- Carries the flap over a breaker handle on an outdoor steel cover. The flap is light plastic, is lifted by hand through 135 degrees and falls shut.
- Datum: the middle of the hinge pin, 3 mm in diameter, which lies level and 9 mm in front of the cover's face. Y is up.
- The cover is flat galvanised steel, 1.5 mm thick, painted after this part is on. A raised curb begins at y = -22.
- The flap has three ears, each 4 mm thick, centred at x = 0 and ±47.3. The pin passes through the outer two and is gripped by one of them; the middle ear straddles it.
- When shut, the flap leaves 1.3 mm between its rim and the cover, over a width of 91 mm.
- Load: the flap's weight and knocks from hands.
- Yearly need: 10,000.

A strip 1 mm thick can pass under the flap's rim, where there is 1.3 mm, and still be curled tightly round a 3 mm pin. The leaf is galvanised steel like the cover, so it can be spot welded to it and painted with it. At 10,000 a year a progressive die pierces, trims and curls it. A 3 mm hole in the foot is the die's pilot.

- **Foot:** it runs down to y = -20, leaving 2 mm to the curb, and gives flat metal for the welds below the upright.
- **Upright and curl:** the sheet turns up just above the pin and wraps three quarters round it. The bore is 3.3 mm, so the pin turns freely.
- **Width:** 90 mm leaves 0.3 mm to each outer ear, so the leaf also keeps the flap from sliding along.
- **Gap:** a 6 mm opening in the middle clears the 4 mm ear and leaves two knuckles, each 42 mm long. Knuckles this far apart hold the flap square.

The model, in build123d:

```python
"""Hinge leaf. Spot welded to the cover, close to the leaf's own bend; two knuckles are curled round the pin.

The origin lies on the cover's face, 9 mm straight behind the middle of the pin; y is up and z points out from the cover.
"""

from build123d import *

WIDTH = 1348
PLAY = 0.3
HINGE_H = 9
PIN = 3
LEAF_T = 1
LEAF_W = 90
LEAF_L = 20
EAR_T = 4
CUT = Mode.SUBTRACT
ACROSS = {"x": (Plane.YZ, Vector(1, 0, 0)), "y": (Plane.XZ, Vector(0, 1, 0)), "z": (Plane.XY, Vector(0, 0, 1))}


def prism(sketch, axis, start, end, mode=Mode.ADD):
    """A sketch in the two other coordinates, extruded along the axis."""
    plane, way = ACROSS[axis]
    extrude(Pos(way * start) * (plane * sketch), end - start, dir=way, mode=mode)


def rounded(points, r):
    """The edges of a polyline whose corners are arcs of radius r."""
    points = [Vector(p) for p in points]
    ends = [points[0]]
    with BuildLine() as path:
        for before, corner, after in zip(points, points[1:], points[2:]):
            a, b = (corner - before).normalized(), (after - corner).normalized()
            setback = r * (a - b).length / (a + b).length
            Line(ends[-1], corner - a * setback)
            ends.append(corner + b * setback)
            TangentArc(corner - a * setback, ends[-1], tangent=a)
        Line(ends[-1], points[-1])
    return path.edges()


def strip(edges, axis, start, end, t):
    """Sheet of thickness t about a centre line."""
    with BuildSketch() as section:
        trace(edges, t)
    prism(section.sketch, axis, start, end)


def holes(d, places, axis="z", start=-WIDTH, end=WIDTH, mode=CUT):
    with BuildSketch() as sketch, Locations(*places):
        Circle(d / 2)
    prism(sketch.sketch, axis, start, end, mode)


def windows(size, places, r=0, axis="z", start=-WIDTH, end=WIDTH, mode=CUT):
    with BuildSketch() as sketch, Locations(*places):
        RectangleRounded(*size, r) if r else Rectangle(*size)
    prism(sketch.sketch, axis, start, end, mode)


curl = (PIN + LEAF_T + PLAY) / 2
with BuildLine() as centre:
    add(rounded([(-LEAF_L, LEAF_T / 2), (curl, LEAF_T / 2), (curl, HINGE_H)], 1.5 * LEAF_T))
    CenterArc((0, HINGE_H), curl, 0, 270)
with BuildPart() as leaf:
    strip(centre.edges(), "x", -LEAF_W / 2, LEAF_W / 2, LEAF_T)
    windows((EAR_T + 2, 12), [(0, 1)], 1)
    holes(3, [(0, -15)])  # pilot for the die

result = leaf.part
```
